One deck position of a pipetting robot pulls magnetic beads to the bottom of a 96-well plate. We need the frame that holds the plate over a bought separator and carries that separator.

Datum: centre of the position, deck top.
- Four legs, 16 mm in diameter and 16 mm high, stand at (±62, ±36). M4 screws come from above, through frame and legs, into the deck.
- The separator, 420 g, has an upward shoulder of 88 x 92 mm to be bonded under the frame. From it a block of 108 x 72 mm rises 11.7 mm, with the magnets on top. The plate must sit within 0.5 mm of them without touching.
- Plate: 127.76 x 85.48 x 28 mm. Gripper fingers take its long sides between x -45 and +5, from 8 mm above its foot.

The position is taught after fitting, so screws may locate the frame. 80 a year.

The magnets rise 11.7 mm above the bonded shoulder, so a 12 mm floor puts the plate 0.3 mm above them. A window of 110 x 74 mm gives the block 1 mm a side. What remains is a narrow frame: the plate rests on lands about 9 mm wide at its ends and 6 mm along its sides.

That frame also carries the separator on two bonded strips, each 9 x 88 mm. Acetal would bond poorly there, so I mill it from 6061 and anodise it.

Six guides, 19 mm high, form a 128.2 x 86 mm pocket with 2 mm lead-ins and leave 9 mm of the plate standing clear. Along the sides they leave x -47 to +47 free for the fingers.

Four countersunk M4 screws sit over the legs, with their heads below the plate. They locate the frame only to their clearance, about 0.25 mm. Teaching the position takes that up.

The model, in CadQuery:

```python
"""Raised nest. Its underside lies on z = 0, which is 16 mm above the deck top."""

import cadquery as cq

CLEAR = {3: 3.4, 4: 4.5, 5: 5.5, 6: 6.6, 8: 9, 12: 13, 16: 17}  # ISO 273 clearance holes
SINK = 2.24  # ISO 10642 head, in thread diameters

NEST_SIZE, NEST_POCKET, NEST_GUIDE, NEST_SIDE_GUIDE, NEST_LEAD = (138, 102), (128.2, 86), 22, 40, 2
RAISED_NEST = (12, 19)
MAGNET_WINDOW = (110, 74)
NEST_LEGS = [(-62, -36), (62, -36), (-62, 36), (62, 36)]


def nest(floor, guides):
    """Holds one SLAS plate between six guides, each with a lead-in."""
    (x, y), (u, v) = [s / 2 for s in NEST_SIZE], [s / 2 for s in NEST_POCKET]
    top = cq.Workplane("XY", origin=(0, 0, floor))

    body = cq.Workplane("XY").box(*NEST_SIZE, floor, centered=(True, True, False))
    corner_guides = top.rarray(2 * x - NEST_GUIDE, y + v, 2, 2).rect(NEST_GUIDE, y - v).extrude(guides)
    side_guides = top.pushPoints([(-(x + u) / 2, 0), ((x + u) / 2, 0)]).rect(x - u, NEST_SIDE_GUIDE).extrude(guides)
    body = body.union(corner_guides).union(side_guides)

    body = (
        body.faces(">Z")
        .edges()
        .filter(lambda e: abs(abs(e.Center().x) - u) < 0.01 or abs(abs(e.Center().y) - v) < 0.01)
        .chamfer(NEST_LEAD)
    )

    # the magnets come up to the wells
    window = cq.Workplane("XY").box(*MAGNET_WINDOW, floor, centered=(True, True, False)).edges("|Z").fillet(7)
    body = body.cut(window)

    return (
        body.copyWorkplane(top)
        .pushPoints(NEST_LEGS)
        .cskHole(CLEAR[4], SINK * 4, 90)
    )


result = nest(*RAISED_NEST)
```
